Cover the nose of a mobile X-ray unit's chassis, round the foot of its turning column. It hides the drive below, whose gears have a guard of their own, and is wiped daily. Positions are x forward from the drive axle and y from the middle.

- It rests at one level on two carrier plates, which begin at y = ±118 and run from x = 338 to 738, and on the chassis's end plate at x = 744 to 752.
- The column's axis is at x = 625. Lowered, the column reaches down through this cover and sweeps a radius of 115.3.
- Moulded fenders stand on both sides from x = 465.5 forward, their inner faces 140 from the middle at this level.
- Behind them the side shells leave 190 each side. The front cover's lower edge hangs 3 above the carriers at x = 463.
- The bumper begins at x = 767.
- No load but a leaning hand. 150 a year.

This is a flat lid with no load to speak of, so 2 mm of 5052 sheet, laser-cut and painted, is enough. At 2 mm it also slips under the front cover's edge with 1 to spare.

The outline follows its neighbours. Between the fenders it is 278 wide, which leaves about 1 on each side. Behind them it widens to 376 and runs back to x = 448, 15 behind the cover's edge, so that liquid running down the cover lands on the plate. In front it ends at x = 758, past the end plate and 9 short of the bumper.

The hole for the column is 236 across, 2.7 clear of the sweep all round.

Four M4 screws at x = 500 and 722, y = ±130, go into the carriers, 12 from their inner edges.

The part in CadQuery (millimetres):

```python
"""Deck plate."""

import cadquery as cq

SEAM_X = 465
NOSE_X = 744
DECK_SCREWS = [(x, y) for x in (500, 722) for y in (-130, 130)]
COL_X = 625
CLEAR = {3: 3.4, 4: 4.5, 5: 5.5, 6: 6.6, 8: 9, 10: 11, 12: 13.5}


def make_deck_plate():
    half = [(448, 188), (SEAM_X, 188), (SEAM_X, 139), (NOSE_X + 14, 139)]
    inner_corners = cq.selectors.BoxSelector((SEAM_X - 1, -140, -1), (SEAM_X + 1, 140, 3))
    return (
        cq.Workplane("XY")
        .polyline(half + [(x, -y) for x, y in half[::-1]])
        .close()
        .extrude(2)
        .edges("|Z")
        .edges(inner_corners)
        .fillet(2)
        .edges("|Z and >X")
        .fillet(8)
        .edges("|Z and (>Y or <Y)")
        .fillet(3)
        .faces(">Z")
        .workplane(origin=(0, 0, 2))
        .pushPoints([(COL_X, 0)])
        .hole(236)
        .faces(">Z")
        .workplane(origin=(0, 0, 2))
        .pushPoints(DECK_SCREWS)
        .hole(CLEAR[4])
    )


result = make_deck_plate()
```
